A power broom runs on tubeless 4.00-7 tyres, and each wheel is made of two rim halves that meet at its mid-plane. This is the outer half, and 3,000 are needed a year; the inner half has the same form but no valve. It sits on a 25.4 mm hub tube. The tyre's bead rests at about 88 mm radius and bears outwards 43 mm from the mid-plane. A snap-in valve for an 11.5 mm hole must be reachable from outside. The wheel carries up to 1,030 N, takes bumps, and drives with 80 Nm. The rim must hold air and stand road salt.

A bolted joint would need a seal to hold air, so the halves are welded to each other and to the hub. Each is drawn from a laser-cut blank of 2 mm DC01, a soft steel that draws and welds well. One form serves both halves, so a single draw tool makes 6,000 pieces a year.

The middle is flat, to lie against the other half. From 42 mm radius the sheet rises as a cone, which stiffens the disc and carries the load out to the bead. The seat runs from 86 to 88 mm radius at the sheet's middle, and a lip up to 102 mm holds the tyre.

The valve hole is pierced in the cone at 65 mm radius, where it opens into the air space and faces outwards. At the hub, 80 Nm makes 39 MPa of shear even if this half takes it all. Powder coating follows welding.

The model, in FreeCAD:

```python
"""Outer rim."""

import FreeCAD as App
import Part
from FreeCAD import Vector
from math import atan2, cos, degrees, radians, sin, tan


def polar(r, angle, about=(0, 0)):
    return about[0] + r * cos(radians(angle)), about[1] + r * sin(radians(angle))


def heading(a, b):
    return degrees(atan2(b[1] - a[1], b[0] - a[0]))


def toward(a, b, length, left=0):
    return polar(left, heading(a, b) + 90, polar(length, heading(a, b), a))


def xz(p):
    return Vector(p[0], 0, p[1])


BRUSH_SHAFT = 25.4
RIM_T = 2
RIM = [(0, 1), (42, 1), (86, 20), (88, 44), (102, 44)]  # (r, z) of the sheet's middle; z runs outwards from the wheel's mid-plane
VALVE = toward(RIM[1], RIM[2], 25)
VALVE_HOLE = 11.5


def rim_section(middle=RIM, radius=7):
    half = RIM_T / 2
    edges = []
    at = xz(toward(middle[0], middle[1], 0, -half))
    # out along the underside, then back along the top
    for path in (middle, middle[::-1]):
        for a, b, c in zip(path, path[1:], path[2:]):
            bend = tan(radians(heading(b, c) - heading(a, b)) / 2)
            setback = radius * abs(bend)
            left = radius if bend > 0 else -radius  # the bend's centre, left of the path
            centre = toward(b, c, setback, left)
            start = xz(toward(b, a, setback, half))
            mid = xz(toward(centre, b, abs(left + half)))
            end = xz(toward(b, c, setback, -half))
            edges.append(Part.LineSegment(at, start).toShape())
            edges.append(Part.Arc(start, mid, end).toShape())
            at = end
        for side in (half, -half):
            end = xz(toward(path[-1], path[-2], 0, side))
            edges.append(Part.LineSegment(at, end).toShape())
            at = end
    return Part.Face(Part.Wire(edges))


VALVE_AXIS = Vector(RIM[1][1] - RIM[2][1], 0, RIM[2][0] - RIM[1][0]).normalize()
valve = True

result = rim_section().revolve(Vector(0, 0, 0), Vector(0, 0, 1), 360)
result = result.cut(
    Part.makeCylinder((BRUSH_SHAFT + 0.2) / 2, 4 * RIM_T, Vector(0, 0, -2 * RIM_T))
)
if valve:
    # TR412 snap-in valve
    result = result.cut(
        Part.makeCylinder(VALVE_HOLE / 2, 8, xz(VALVE) - VALVE_AXIS * 4, VALVE_AXIS)
    )

Part.show(result)
```
